- Closes a drone's spray tank; opened and shut by a gloved hand at every filling.
- Datum: upper face of the seal, on the neck's axis.
- Neck: M56 x 3 outside thread, lip at z = -2.65 when shut, shoulder at z = -20.65.
- Seal: soft flat ring, 56.6 mm outside, 3 mm thick.
- The neck stands in a round well of 70 mm bore, whose rim is at z = 12.
- A two-way air valve snaps into a 5 mm hole through a 3 mm wall; its outer head is 12 mm across.
- Pressure: 0.02 bar at most. Contents: water-based crop chemicals.
- 120 a year.

The hand cannot get round a cap that sits down in a well, so it needs something to hold on top. I give it a fin 56 mm long, 7 mm thick and 12 mm high. Its top is 3 mm above the well's rim, and fingers can reach down on both sides.

The cap is turned from PP bar, which withstands the chemicals, and the fin is milled. A threaded mould would be dear for 120 a year.

The outside is 64 mm, 3 mm clear of the well all round. A 57 mm recess, 5 mm deep, holds the seal and gives the thread a run-out. The skirt ends at z = -19, 1.65 mm short of the neck's shoulder, so the seal always closes first. The top is 3 mm thick for the valve, whose hole lies 14 mm off centre; its head then clears the fin by 4.5 mm.

The part in CadQuery (millimetres):

```python
"""Filler cap."""

import math

import cadquery as cq

NECK_D = 56
CAP_D, CAP_TOP, CAP_EDGE, CAP_DEPTH, CAP_RELIEF = 64, 3, 1.5, 19, (57, 5)
CAP_VENT, CAP_VENT_Y = 5, 14  # seat of the relief valve
CAP_GRIP = (56, 7, 12)  # the fin that the hand turns it by


def cap_shell():
    """z from the face that the gasket lies on; the mouth is toward -z."""
    return (
        cq.Workplane("XZ")
        .polyline([
            (0, 0),
            (CAP_RELIEF[0] / 2, 0),
            (CAP_RELIEF[0] / 2, -CAP_RELIEF[1]),
            (NECK_D / 2, -CAP_RELIEF[1]),
            (NECK_D / 2, -CAP_DEPTH),
            (CAP_D / 2 - 0.5, -CAP_DEPTH),
            (CAP_D / 2, 0.5 - CAP_DEPTH),
            (CAP_D / 2, CAP_TOP - CAP_EDGE),
            (CAP_D / 2 - CAP_EDGE, CAP_TOP),
            (0, CAP_TOP),
        ])
        .close()
        .revolve(360, (0, 0, 0), (0, 1, 0))
    )


shell = cap_shell()

# the fin's ends are arcs about the cap's axis
grip_r, grip_y = CAP_GRIP[0] / 2, CAP_GRIP[1] / 2
grip_x = math.sqrt(grip_r**2 - grip_y**2)
grip = (
    cq.Workplane("XY", origin=(0, 0, CAP_TOP))
    .moveTo(-grip_x, -grip_y)
    .lineTo(grip_x, -grip_y)
    .threePointArc((grip_r, 0), (grip_x, grip_y))
    .lineTo(-grip_x, grip_y)
    .threePointArc((-grip_r, 0), (-grip_x, -grip_y))
    .close()
    .extrude(CAP_GRIP[2])
)

vent = cq.Workplane("XY").center(0, CAP_VENT_Y).circle(CAP_VENT / 2).extrude(CAP_TOP)

result = shell.union(grip).cut(vent)
```
